When a robot docks at a station, this part pushes down a spring-loaded gate, so that totes roll across. It is fixed to the robot's nose plate. Datum: that plate's lower front edge, x away from the station, z up.

- Nose plate: stainless, 4 mm thick, 86 mm high, leaning back by 10°.
- The gate has a roller 20 mm in diameter and 80 mm long across the robot. With the robot docked, its centre must go from x = -28, z = -20 to x = -35, z = -58, along the gate's guides. 4 mm of further travel remains.
- The springs push back with 26 N at first and 44 N at the end.
- The robot arrives level along x, up to 8 mm short or long and 10 mm to either side.
- It should reach no more than 120 mm ahead of the datum, for the robot's turning circle.
- 600 a year, indoors.

A roller that must sink and stay down asks for a ramp followed by a level stretch. The level edge is 48 mm below the datum, since 58 less the roller's 10 mm radius is 48. It is flat from x = -44 to -19. The roller rests at -35, so docking 8 mm short or long changes nothing.

The ramp is 35°. It costs about 30 N of push at the end and puts the nose 108 mm ahead. At 25° the nose would reach 137 mm, past the 120 mm limit. The nose is rounded to 4 mm, and its tip passes some 6 mm over the raised roller.

The 80 mm roller takes care of sideways error, so a plain 8 mm plate is wide enough. It is laser-cut from stainless 304, which welds to the nose plate and needs no coating for the roller to wear through. A riser behind the plate follows its 10° lean for 54 mm, which gives long welds against knocks on the nose.

The model, in CadQuery:

```python
"""Release cam. Its origin lies on the nose plate's lower front edge, and its riser stands behind that plate.

It is drawn lying on its side: y here is the brief's z, up, and z runs across the robot, through the cam's thickness.
"""

import math
import cadquery as cq

PLATE = 4
HEAVY = 8
SLOPE = 10
CAM_H = 48
CAM_DWELL = (-48, -15)
CAM_RAMP = 35
CAM_NOSE_R = 4
CAM_RISER = (16, 54)


def tilt(x, y):
    slope = math.radians(SLOPE)
    return (x * math.cos(slope) + y * math.sin(slope), y * math.cos(slope) - x * math.sin(slope))


width, height = CAM_RISER
riser = [tilt(PLATE + x, z) for x, z in ((width, 4), (width / 2, height), (0, height), (0, 0))]
apex = CAM_DWELL[0] - CAM_H / math.tan(math.radians(CAM_RAMP))
corners = [(apex, 0, CAM_NOSE_R), (CAM_DWELL[0], -CAM_H, 12), (CAM_DWELL[1], -CAM_H, 8)]

cam = cq.Workplane("XY").polyline([(0, 0), *[(x, y) for x, y, _ in corners], *riser]).close().extrude(HEAVY)
for x, y, radius in corners:
    cam = cam.edges(cq.selectors.NearestToPointSelector((x, y, HEAVY / 2))).fillet(radius)

result = cam
```
